- Closes the top of a ball caster under a robot's circuit-board deck, and is the track for its support balls.
- Four 4 mm steel balls roll against its lower face, centred about 6.3 mm from the caster's axis. They can drift outward by 0.2 mm.
- The deck lies flat on its upper face, and carries copper and solder mask that must not be worn.
- Two 2.2 mm screws pass down through it into the cup, 8.5 mm on either side of the axis.
- Toward the robot's middle, a sensor stands 9 mm from the axis.
- The balls press with up to 1.8 N in all. 10,000 are needed a year.

Without this piece the steel balls would roll on the board itself and wear through its mask. Acetal gives them a smooth, dry track.

The deck backs the plate wherever the balls run, so it doesn't bend and can be thin. I make it 1.2 mm, which fills easily in an injection mould. Both halves of the mould are flat and smooth where the balls may run, and neither face has ribs or a gate on it.

The disc is 16.6 mm across. That covers the balls' track with 1.8 mm to spare when they drift out, and stays 0.7 mm clear of the sensor. Two round ears, 5.2 mm across, carry 2.4 mm clearance holes, so the screws clamp the plate and form their thread only in the cup below. Fillets of 0.8 mm join the ears to the disc. Both faces are flat and alike in plan, so it fits either way up. Either face may then meet the balls, so the gate must be on the edge, and the ejector pins must press within 4 mm of the axis, inside the balls' track, and leave no raised mark.

The model, in OpenSCAD:

```openscad
// Caster cover.

$fn = 96;

TAPPING_CLEAR = 2.4;
CASTER_PITCH = 17;
CUP_D = 16.6;
CUP_EAR_D = 5.2;
COVER_T = 1.2;
EAR_FILLET = 0.8;
eps = 0.01;

function row(count, pitch) = [for (k = [0 : count - 1]) (k - (count - 1) / 2) * pitch];

CASTER_EARS = [for (y = row(2, CASTER_PITCH)) [0, y]];

module plan() {
    // Round the inner corners where the ears meet the cup
    offset(r = -EAR_FILLET) offset(delta = EAR_FILLET) {
        circle(d = CUP_D);
        for (p = CASTER_EARS)
            translate(p) circle(d = CUP_EAR_D);
    }
}

module cover() {
    difference() {
        linear_extrude(COVER_T) plan();
        for (p = CASTER_EARS)
            translate([p[0], p[1], -eps])
                cylinder(d = TAPPING_CLEAR, h = COVER_T + 2 * eps);
    }
}

cover();
```
